- Job: carries the antenna socket at the back of a racing quadcopter, between the two rear posts of its cage.
- Datum: the midpoint between the posts, at the mount's underside, with y forward.
- Posts: 5 mm across, knurled, upright at x = ±13.5 mm, with 28 mm free between a lower and an upper deck.
- Both decks are open between x = -9 and +9 mm behind the posts.
- Socket: SMA bulkhead type, panel hole 6.5 mm, facing straight back, its lead coming from the front.
- Height is set by hand anywhere between the decks, and must hold without tools.
- The antenna gets knocked in every crash and should give rather than snap.
- Rain and wet grass.
- 1,000 a year; printing is available in rigid plastics only.

The antenna must give and the mount must hold by itself, so the piece is soft TPU with two rings that stretch over the posts. Their 4.7 mm bores on 5 mm posts stretch by about 6 percent. The bores have no draft, so they grip over their length, and a 0.3 mm lead-in at each end starts them on the post.

The rings are 7 mm high, which leaves 21 mm of travel. A 2.2 mm bar joins their rear sides, thickened to 3.2 mm in a boss 10.6 mm wide round the socket. That leaves about 2 mm of wall beside the 6.5 mm hole. The boss stands 10.7 mm high, above the rings, and can do so because the decks are open there.

The underside is flat and the outer sides have 1° of draft, so a plain two-plate mould forms it. The socket hole runs across the mould's opening direction and is drilled afterwards in a jig.

CAD program (FreeCAD, mm):

```python
"""Antenna bridge. Between the rear standoffs; the socket points to -y."""

import math

import FreeCAD as App
import Part
from FreeCAD import Vector

post_x = 13.5
lead_in = 0.3
post_d = 5
mould_draft = 1
stretch = 0.3  # the rings are drawn at their free size, and grip the standoffs by this much
ring_bore = post_d - stretch
bridge_h = 7
bridge_ring_d = 8.4
bar_t = 2.2
bar_front = bar_t - bridge_ring_d / 2
boss_w = 10.6
boss_t = 3.2
boss_blend_r = 2.5
sma_d = 6.5  # panel hole of an SMA bulkhead socket, 1/4-36
sma_z = 5.4


def prism(points, direction):
    """The closed polygon through these points, extruded."""
    return Part.Face(Part.makePolygon(points + points[:1])).extrude(direction)


def ring_hole(height):
    """The bore of a soft ring from z = 0 up, with a lead-in at each end; it has no draft, because it grips."""
    r = ring_bore / 2
    points = [(0, 0), (r + lead_in, 0), (r, lead_in), (r, height - lead_in), (r + lead_in, height), (0, height)]
    profile = [Vector(x, 0, z) for x, z in points]
    face = Part.Face(Part.makePolygon(profile + profile[:1]))
    return face.revolve(Vector(0, 0, 0), Vector(0, 0, 1), 360)


def drafted_plan():
    """The plan, drafted upward; the draft rounds the inner corners into cones."""
    height = sma_z + boss_w
    inset = height * math.tan(math.radians(mould_draft))
    ring_r = bridge_ring_d / 2
    bar_y = bar_front - bar_t
    boss_y = bar_front - boss_t
    boss_x = boss_w / 2
    neck_x = post_x - math.sqrt(ring_r**2 - bar_front**2)  # where the bar's back meets the ring

    def along_x(x1, x2, points):
        return prism([Vector(x1, y, z) for y, z in points], Vector(x2 - x1, 0, 0))

    def corner_cone(x, y):
        cone = Part.makeCone(0, inset, height, Vector(x, y, 0))
        cone.rotate(Vector(x, y, 0), Vector(0, 0, 1), 45)  # keeps the seam outside the material
        return cone

    # the boss in front of the bar
    boss = along_x(0, boss_x, [(boss_y, 0), (bar_y, 0), (bar_y, height), (boss_y + inset, height)])
    boss = boss.common(prism(
        [Vector(0, 0, 0), Vector(boss_x, 0, 0), Vector(boss_x - inset, 0, height), Vector(0, 0, height)],
        Vector(0, -bridge_ring_d, 0),
    ))

    # the bar behind the boss, and from there to the ring
    middle = along_x(0, boss_x, [(bar_y, 0), (bar_front, 0), (bar_front - inset, height), (bar_y, height)])
    middle = middle.cut(corner_cone(boss_x, bar_y))
    arm = along_x(boss_x, neck_x, [(bar_y, 0), (bar_front, 0), (bar_front - inset, height), (bar_y + inset, height)])

    # the bar's end within the ring
    neck = along_x(neck_x, post_x, [(bar_y, 0), (0, 0), (0, height), (bar_y + inset, height)])
    neck = neck.common(prism(
        [
            Vector(neck_x, bar_front, 0),
            Vector(neck_x, -bridge_ring_d, 0),
            Vector(post_x, -bridge_ring_d, 0),
            Vector(post_x, 0, 0),
        ],
        Vector(0, 0, height),
    ))
    neck = neck.cut(corner_cone(neck_x, bar_front))

    # the rest of the ring
    sweep = 270 + math.degrees(math.asin(-bar_front / ring_r))
    ring = Part.makeCone(ring_r, ring_r - inset, height, Vector(post_x, 0, 0), Vector(0, 0, 1), sweep)
    ring.rotate(Vector(post_x, 0, 0), Vector(0, 0, 1), -90)

    half = boss.multiFuse([middle, arm, neck, ring]).removeSplitter()
    return half.fuse(half.mirror(Vector(0, 0, 0), Vector(1, 0, 0))).removeSplitter()


def rear_view():
    """The bridge's outline from the rear, as a solid along y."""
    width = post_x + bridge_ring_d
    boss_r = boss_w / 2
    blend_z = bridge_h + boss_blend_r
    rise = blend_z - sma_z
    reach = boss_r + boss_blend_r
    blend_x = math.sqrt(reach**2 - rise**2)
    touch_x = blend_x * boss_r / reach
    touch_z = sma_z + rise * boss_r / reach
    half_angle = (math.atan2(-rise, -blend_x) - math.pi / 2) / 2
    mid_x = blend_x + boss_blend_r * math.cos(half_angle)
    mid_z = blend_z + boss_blend_r * math.sin(half_angle)

    def point(x, z):
        return Vector(x, -bridge_ring_d, z)

    edges = [
        Part.LineSegment(point(-width, 0), point(width, 0)).toShape(),
        Part.LineSegment(point(width, 0), point(width, bridge_h)).toShape(),
        Part.LineSegment(point(width, bridge_h), point(blend_x, bridge_h)).toShape(),
        Part.Arc(point(blend_x, bridge_h), point(mid_x, mid_z), point(touch_x, touch_z)).toShape(),
        Part.Arc(point(touch_x, touch_z), point(0, sma_z + boss_r), point(-touch_x, touch_z)).toShape(),
        Part.Arc(point(-touch_x, touch_z), point(-mid_x, mid_z), point(-blend_x, bridge_h)).toShape(),
        Part.LineSegment(point(-blend_x, bridge_h), point(-width, bridge_h)).toShape(),
        Part.LineSegment(point(-width, bridge_h), point(-width, 0)).toShape(),
    ]
    return Part.Face(Part.Wire(edges)).extrude(Vector(0, 2 * bridge_ring_d, 0))


def bridge_blank():
    """The antenna bridge before the socket's hole: its plan, drafted upward from the flat underside, trimmed to its rear view."""
    bore = ring_hole(bridge_h)
    body = drafted_plan().common(rear_view())
    for x in (post_x, -post_x):
        body = body.cut(bore.translated(Vector(x, 0, 0)))
    return body.removeSplitter()


blank = bridge_blank()
socket_hole = Part.makeCylinder(sma_d / 2, bridge_ring_d, Vector(0, 0, sma_z), Vector(0, -1, 0))
bridge = blank.cut(socket_hole).removeSplitter()

result = bridge
Part.show(result)
```
